In each digit of a prosthetic hand a worm walks round a fixed wheel and so bends the knuckle. Please design the wheel; 1,000 a year.

Datum: the knuckle's 3 mm rod. Angles count from the back of the hand toward the fingertips. The worm's axis lies 11 mm out and travels from -75° to +15°. The worm has one right-hand start, 7 mm pitch diameter, 1.885 mm lead and 1.22 mm gaps; the ratio is 25:1.

The wheel stands in a 4.1 mm slot of the knuckle block. The slot's cheeks end on a plane 3 mm from the rod, facing -37°; beyond it there is 7.8 mm of width. An M2.5 screw crosses the slot at 6.3 mm radius and 216°.

A loop of 0.7 mm cord, two strands side by side, must be anchored on a 1.5 mm pin at 5.8 mm radius and 33°, and wind on as the finger bends. It comes off a 2.6 mm roller in the finger, whose axis lies 11 mm out and travels from 58° to 148°. The static limit is 9.9 Nm on the knuckle, a rare load.

At 7.5 mm pitch radius, 9.9 Nm puts 1,320 N on the teeth, so they set the shape. The worm uses the sector from -94° to 22°. Beyond the block's cheeks this sector widens from 4 to 5.6 mm.

The teeth are module 0.6, throated round the worm, with round roots, and 1.13 mm thick at the pitch line to use its wide gaps. An estimate gives 270 MPa at the roots and 1,200 MPa on the flanks. The flanks need a load test.

Three things stop the wheel turning: the press fit on the rod, the wide sector's shoulders against the cheeks, and a notch round the M2.5 screw. That screw alone would see 9.9 / 0.0063 = 1,570 N.

The top has no teeth. A 1.5 mm groove there takes both strands, with the pin across it, and leads onto a smooth drum.

Phosphor bronze runs well on a steel worm. The blank is turned, hobbed, then milled.

CAD program (build123d, mm):

```python
"""Knuckle wheel. Fixed in its block by the rod, by the screw in its notch, and by the shoulders of the wide sector on which the worm walks.
Its top is bare of teeth: the tendon is pinned in a groove there, and winds onto the drum.
The finger's static limit puts 1320 N on two teeth: 270 MPa at their roots, and 1200 on their flanks."""

from math import acos, cos, degrees, pi, radians, sin, sqrt, tan
from build123d import *

ADD, CUT, KEEP = Mode.ADD, Mode.SUBTRACT, Mode.INTERSECT
UP = (0, 0, 1)
FAR = 150
PRESS = 0.02
SLIP = 0.02
BOND = 0.05
LEAD_IN = 0.3
PIN_D = 1.5
PIVOT_D = 3
LOCK_SCREW_R = 6.3
LOCK_SCREW_ANGLE = 216
LOCK_HOLE_D = 2.55
MODULE = 0.6
TEETH = 25
WORM_PD = 7
BACKLASH = 0.06
THICKENED = 0.25
ROOT_ROUND = 0.12
PRESSURE_ANGLE = 20
CENTRES = (MODULE * TEETH + WORM_PD) / 2
LEAD_ANGLE = 4.9
WHEEL_ADDENDUM = 0.7
GORGE_R = WORM_PD / 2 - WHEEL_ADDENDUM
HOB_R = WORM_PD / 2 + 1.25 * MODULE
WHEEL_W, DRUM_TOP, DRUM_R = 4, 6.6, 2.5
CROWN = [(5.7, 4.5, 3), (1.5, DRUM_TOP, 6), (-3.2, DRUM_TOP, DRUM_R), (-3.2, 2.3, 1.1), (-5.3, 2.3), (-7.4, -1.9)]
WHEEL_OD, WHEEL_FACE, GASH_RISE, WHEEL_SECTOR, SHOULDER_R, SHOULDER_ANGLE = 16.5, 5.6, 0.6, (-93.6, 21.6), 3, -37
ANCHOR, TENDON_GROOVE_W, BIGHT_R = (5.8, 33), 1.5, 1.55  # radius and angle of the tendon's pin in the wheel, and the room round it


def spot(place, *point):
    """A point of that place, in the frame round it."""
    return tuple((place * Pos(*point)).position)


def way(place, direction):
    return tuple((place * Pos(direction)).position - place.position)


def polar(r, angle):
    return r * cos(radians(angle)), r * sin(radians(angle))


def outline(*corners):
    """A closed sketch through the corners; a third number rounds its corner."""
    with BuildSketch() as sketch:
        Polygon(*[c[:2] for c in corners], align=None)
        for u, v, r in (c for c in corners if len(c) == 3 and c[2]):
            fillet(sketch.vertices().sort_by_distance((u, v, 0))[0], r)
    return sketch.sketch


def patch(u0, u1, v0, v1, low=0, high=None):
    """A rectangle whose lower and upper corners are rounded."""
    high = low if high is None else high
    return outline((u0, v0, low), (u1, v0, low), (u1, v1, high), (u0, v1, high))


def strip(width, v0, v1, low=0, high=None):
    return patch(-width / 2, width / 2, v0, v1, low, high)


def disc(d, at=(0, 0)):
    with BuildSketch() as sketch:
        with Locations(at):
            Circle(d / 2)
    return sketch.sketch


def tongue(width, square, round_end, corner=0):
    """A strip along v with one square end and one half round."""
    centre = round_end + width / 2 * (1 if round_end < square else -1)
    with BuildSketch() as sketch:
        add(outline((-width / 2, square, corner), (width / 2, square, corner), (width / 2, centre), (-width / 2, centre)))
        add(disc(width, (0, centre)))
        add(strip(2 * width, *sorted((square, 2 * round_end - centre))), mode=KEEP)
    return sketch.sketch


def along_z(sketch, z0, z1, mode=ADD, at=Pos()):
    extrude(at * Pos(0, 0, z0) * sketch, z1 - z0, dir=way(at, UP), mode=mode)


def turned(*corners, mode=ADD, at=Pos()):
    """Revolves an outline of radii and heights about z."""
    revolve(at * Plane.XZ.location * outline(*corners), Axis(at.position, way(at, UP)), mode=mode)


def drilled(mouth, into, d, depth=FAR, at=Pos()):
    along_z(disc(d), 0, depth, CUT, at * Plane(mouth, z_dir=into).location)


def half_tooth(module, teeth, r, thickened=0.0):
    """Half the angle that an involute tooth fills at that radius, in degrees."""
    pitch_r = module * teeth / 2
    involute = lambda a: tan(a) - a
    angle = radians(PRESSURE_ANGLE)
    return degrees((pi * module / 2 + thickened - BACKLASH) / (2 * pitch_r) + involute(angle) - involute(acos(min(1, pitch_r * cos(angle) / r))))


def toothed(teeth, flank, root=None):
    """A gear's outline; flank gives radius and half angle at its foot, its middle and its tip. With root, the gaps are rounded down to that radius."""
    with BuildSketch() as sketch:
        with BuildLine():
            for k in range(teeth):
                middle = 360 * k / teeth
                rising, falling = ([polar(r, middle + side * half) for r, half in flank] for side in (-1, 1))
                ThreePointArc(*rising)
                Line(rising[-1], falling[-1])
                ThreePointArc(*falling[::-1])
                next_foot = polar(flank[0][0], middle + 360 / teeth - flank[0][1])
                if root:
                    ThreePointArc(falling[0], polar(root, middle + 180 / teeth), next_foot)
                else:
                    Line(falling[0], next_foot)
        make_face()
    return sketch.sketch


def hob_rise(z):
    """How much higher the gaps lie at that distance from the wheel's middle plane; they run out in straight gashes."""
    return min(HOB_R - sqrt(HOB_R ** 2 - z ** 2), GASH_RISE)


def throated_wheel(face):
    """The gaps have round roots and curve round the worm, so that it bears on a line across each tooth."""
    pitch_r, top, half = MODULE * TEETH / 2, WHEEL_OD / 2, face / 2
    sections = []
    for z in (face * k / 6 for k in range(-3, 4)):
        root, thicker = pitch_r - 1.25 * MODULE + hob_rise(z), THICKENED + 2 * hob_rise(z) * tan(radians(PRESSURE_ANGLE))
        flank = [(r, half_tooth(MODULE, TEETH, r, thicker)) for r in (root + ROOT_ROUND, (root + ROOT_ROUND + top) / 2, top + 0.1)]
        sections.append(Pos(0, 0, z) * Rot(0, 0, degrees(z * tan(radians(LEAD_ANGLE)) / pitch_r)) * toothed(TEETH, flank, root))
    loft(sections)
    turned((0, -half), (top - LEAD_IN, -half), (top, LEAD_IN - half), (top, half - LEAD_IN), (top - LEAD_IN, half), (0, half), mode=KEEP)
    revolve(Plane.XZ.location * disc(2 * GORGE_R, (CENTRES, 0)), Axis.Z, mode=CUT)


def tendon_groove():
    """Its floor passes under the anchor pin, and runs out round the drum."""
    (r, angle), turn = ANCHOR, Rot(0, 0, ANCHOR[1])
    run_out = (r - BIGHT_R - DRUM_TOP * sin(radians(angle))) / cos(radians(angle))
    return outline(spot(turn, r - BIGHT_R, -BIGHT_R)[:2], spot(turn, WHEEL_OD, -BIGHT_R)[:2], (-DRUM_R, WHEEL_OD), (-DRUM_R, DRUM_TOP), (run_out, DRUM_TOP, DRUM_R - 0.1))


shoulder = [polar((SHOULDER_R + SLIP) / cos(radians(angle - SHOULDER_ANGLE)), angle) for angle in WHEEL_SECTOR]
with BuildSketch() as web:
    Circle(WHEEL_OD)
    add(outline(*shoulder[::-1], *(polar(FAR, angle) for angle in WHEEL_SECTOR)), mode=CUT)
with BuildPart() as wheel:
    throated_wheel(WHEEL_FACE)
    along_z(outline(*CROWN, (-WHEEL_OD, CROWN[-1][1]), (0, WHEEL_OD), *(polar(r, WHEEL_SECTOR[1]) for r in (WHEEL_OD, CENTRES - HOB_R - 0.05))), -WHEEL_FACE, WHEEL_FACE, CUT)
    along_z(web.sketch, WHEEL_W / 2, WHEEL_FACE, CUT)
    along_z(web.sketch, -WHEEL_FACE, -WHEEL_W / 2, CUT)
    along_z(tendon_groove(), -TENDON_GROOVE_W / 2, TENDON_GROOVE_W / 2, CUT)
    along_z(tongue(LOCK_HOLE_D, WHEEL_OD, LOCK_SCREW_R - LOCK_HOLE_D / 2), -WHEEL_W, WHEEL_W, CUT, Rot(0, 0, LOCK_SCREW_ANGLE - 90))
    for d, point in ((PIVOT_D - PRESS, (0, 0)), (PIN_D + BOND, polar(*ANCHOR))):
        drilled((*point, -WHEEL_W), UP, d)

result = wheel.part
```
